Each of a quadcopter's four propellers has two blades that fold by hand and swing out when it spins. This part holds them down and gives them their pivots, at 240,000 a year. Take the top of the motor as datum: a base disc, 14.6 mm across, reaches up to 2.6 mm. The pivots lie 4.3 mm to each side of the axis. A blade's root is 2.5 mm thick and 6.2 mm wide, with a round eye of 7.8 mm and a 4.1 mm hole; it must swing 90° either way and then stop. At 8,500 rpm each blade pulls outwards with an estimated 97 N. An M2 x 10 socket screw, with a head 3.8 mm wide and 2 mm high, runs down each pivot into a thread 4.3 mm deep in the motor.

The screws must be tight while the blades stay free. So each pivot is a moulded shoulder, 3.9 mm across and 2.7 mm high, which stands on the base and takes the screw's force. The 2.5 mm root keeps 0.2 mm of play in height.

97 N on 3.9 x 2.5 mm is a bearing pressure of 10 MPa, which suits PA6-GF30, and the steel screw backs the shoulder from inside.

The cap has the base's diameter and reaches 8.1 mm. The screws' heads sit at 6.1 mm in 4.05 mm wells, so they end flush and 3.9 mm of thread is engaged. Under the cap everything is cut away for the eyes except two small lugs, which stand between the blades at the rim. A blade's flank meets a lug just past 90°. All hollows open upwards or downwards, so the mould needs no slides.

CAD program (build123d, mm):

```python
"""Hub cap. Its two shoulders stand on the base, so that the blades stay free."""

import math
from build123d import *

CUT = Mode.SUBTRACT
SIDES = (1, -1)  # left, right
DRAFT = 0.6
LEAN = math.tan(math.radians(DRAFT))
PROP_HUB_D, HUB_BASE_T, HUB_CAP_Z, HUB_H, BLADE_SCREW_Z = 14.6, 2.6, 5.3, 8.1, 6.1
BLADE_PIVOT = 4.3
ROOT_R = 3.1
EYE_ROOM = 3


def sided(points, side):
    return [(side * p[0], *p[1:]) for p in points]


def oblong(x0, x1, y0, y1, r=0):
    return [(x0, y0, r), (x1, y0, r), (x1, y1, r), (x0, y1, r)]


def outline(points, inset=0.0):
    """A face through corners (x, y) or (x, y, radius), with its sides moved in by inset."""
    if sum(a[0] * b[1] - a[1] * b[0] for a, b in zip(points, [*points[1:], points[0]])) < 0:
        points = points[::-1]
    spots, corners = [Vector(*p[:2]) for p in points], []
    for k, p in enumerate(points):
        a, b = (spots[k] - spots[k - 1]).normalized(), (spots[(k + 1) % len(spots)] - spots[k]).normalized()
        inward = Vector(-a.Y - b.Y, a.X + b.X) / (1 + a.dot(b))
        corner, turn = spots[k] + inward * inset, math.atan2(a.cross(b).Z, a.dot(b))
        if len(p) > 2 and p[2]:
            r = max(p[2] - inset * math.copysign(1, turn), 0.2)
            reach = r * math.tan(abs(turn) / 2)
            corners.append((corner - a * reach, corner + (inward - inward.normalized()) * math.copysign(r, turn), corner + b * reach))
        else:
            corners.append((corner,))
    edges = []
    for here, after in zip(corners, [*corners[1:], corners[0]]):
        if len(here) > 1:
            edges.append(Edge.make_three_point_arc(*here))
        edges.append(Edge.make_line(here[-1], after[0]))
    return Face(Wire(edges))


def tiers(points, levels, mode=Mode.ADD, plane=Plane.XY):
    """A feature through one outline at several (height, inset): draft and chamfers."""
    loft([plane.offset(z) * outline(points, inset) for z, inset in levels], ruled=True, mode=mode)


def pad(points, root, tip, mode=Mode.ADD, plane=Plane.XY, inset=0.0):
    """A pad or pocket with draft, widest at its root or mouth."""
    tiers(points, [(root, inset), (tip, inset + abs(tip - root) * LEAN)], mode, plane)


def prism(points, start, end, mode=Mode.ADD, plane=Plane.XY, inset=0.0):
    extrude(plane.offset(start) * outline(points, inset), end - start, dir=plane.z_dir, mode=mode)


def bore(spots, d, start, end, mode=CUT, plane=Plane.XY):
    with Locations(*[plane.location * Pos(x, y, (start + end) / 2) for x, y in spots]):
        Cylinder(d / 2, abs(end - start), mode=mode)


BLADE_HOLES = [(BLADE_PIVOT, 0), (-BLADE_PIVOT, 0)]

with BuildPart() as cap:
    with BuildSketch(Plane.XZ):
        r = PROP_HUB_D / 2
        Polygon((0, HUB_BASE_T), (r, HUB_BASE_T), (r, HUB_CAP_Z), (r - 0.03, HUB_H - 0.3), (r - 0.3, HUB_H), (0, HUB_H), align=None)
    revolve(axis=Axis.Z)
    for s in SIDES:
        prism(sided(oblong(BLADE_PIVOT - ROOT_R - 0.25, 9, -9, 9), s), 0, HUB_CAP_Z, CUT)
    pad(oblong(-BLADE_PIVOT, BLADE_PIVOT, -EYE_ROOM, EYE_ROOM), HUB_BASE_T, HUB_CAP_Z, CUT)
    bore(BLADE_HOLES, 3.9, HUB_BASE_T, HUB_CAP_Z, Mode.ADD)
    bore(BLADE_HOLES, 2.15, 0, HUB_H)
    bore(BLADE_HOLES, 4.05, BLADE_SCREW_Z, HUB_H)

result = cap.part
```
